This core carries the winding of a three-phase, four-pole induction motor that stands still inside a conveyor drum, in warm oil. A rotor 49.4 mm across and 60 mm long turns in it, 0.3 mm clear all round.

At each end an aluminium shield slips 4 mm over the core's 90 mm outside and bears on its end face, outside a diameter of 84.6 mm. Those faces are 60 mm apart. Four M4 screws on a 97 mm circle draw the shields together.

The winding needs 24 equal slots. Each takes 230 copper wires of 0.375 mm, drawn in from the bore, and a lining of 0.25 mm film. Each pole carries 230 V / (4.44 x 50 Hz x 920 turns x 0.966) = 1.17 mWb.

A jammed belt brings 50 Nm / 44.09 = 1.13 Nm of torque, and belt tension bends the core with up to 17 Nm. We build 20,000 motors a year.

Alternating flux would drive eddy currents through solid steel, so the core is a stack of 120 stamped sheets of M400-50A, each 0.5 mm thick and interlocked. One section throughout needs one blank.

Each slot has 64 mm² for 230 x 0.11 = 25 mm² of copper; film and the gaps between round wires need much of the rest. A 2 mm mouth lets the wires in from the bore.

The slots widen outward, which keeps the teeth an even 3.2 mm wide. Their peak flux density is 1.57 x 1.17 mWb / 6 / (3.2 x 60 mm²) = 1.6 T. The ring behind the slots is 5.9 mm thick and sees 1.17 mWb / 2 / (5.9 x 60 mm²) = 1.65 T, so neither chokes the other. The screws pass outside, so no holes cut into that ring.

The tooth tips are 1 mm thick, two sheet thicknesses, which still stamps cleanly. Outside and bore are ground after stacking, because the 0.3 mm air gap depends on both.

The part in CadQuery (millimetres):

```python
"""Stator core."""

from math import cos, radians, sin, tan
import cadquery as cq

STATOR_D = 90
STATOR_BORE = 50
STACK = 60
SLOTS, SLOT_AT, SLOT_R, SLOT_TOP, SLOT_MOUTH = 24, 36, 3.1, 26, 2
SLOT_LEAN = 180 / SLOTS


def polar(radius, angle):
    return radius * cos(radians(angle)), radius * sin(radians(angle))


def slot_side(at, r):
    """Where a slot's side touches a circle on its middle line."""
    x, y = polar(r, 90 + SLOT_LEAN)
    return at + x, y


def mirrored(point):
    return point[0], -point[1]


def slot():
    """A stator slot on +x with a round floor; the teeth between the slots have even width."""
    floor = slot_side(SLOT_AT, SLOT_R)
    corner = (SLOT_TOP, floor[1] - (floor[0] - SLOT_TOP) * tan(radians(SLOT_LEAN)))
    lip = (SLOT_TOP, SLOT_MOUTH / 2)
    mouth = (SLOT_TOP - 2, SLOT_MOUTH / 2)
    return (
        cq.Workplane("XY")
        .polyline([floor, corner, lip, mouth, mirrored(mouth), mirrored(lip), mirrored(corner), mirrored(floor)])
        .threePointArc((SLOT_AT + SLOT_R, 0), floor)
        .close()
        .extrude(STACK / 2, both=True)
    )


slot_solid = slot().val()
slots = (
    cq.Workplane("XY")
    .polarArray(0, 0, 360, SLOTS)
    .eachpoint(lambda loc: slot_solid.moved(loc))
)

core = (
    cq.Workplane("XY")
    .circle(STATOR_D / 2)
    .circle(STATOR_BORE / 2)
    .extrude(STACK / 2, both=True)
    .cut(slots)
)

result = core
```
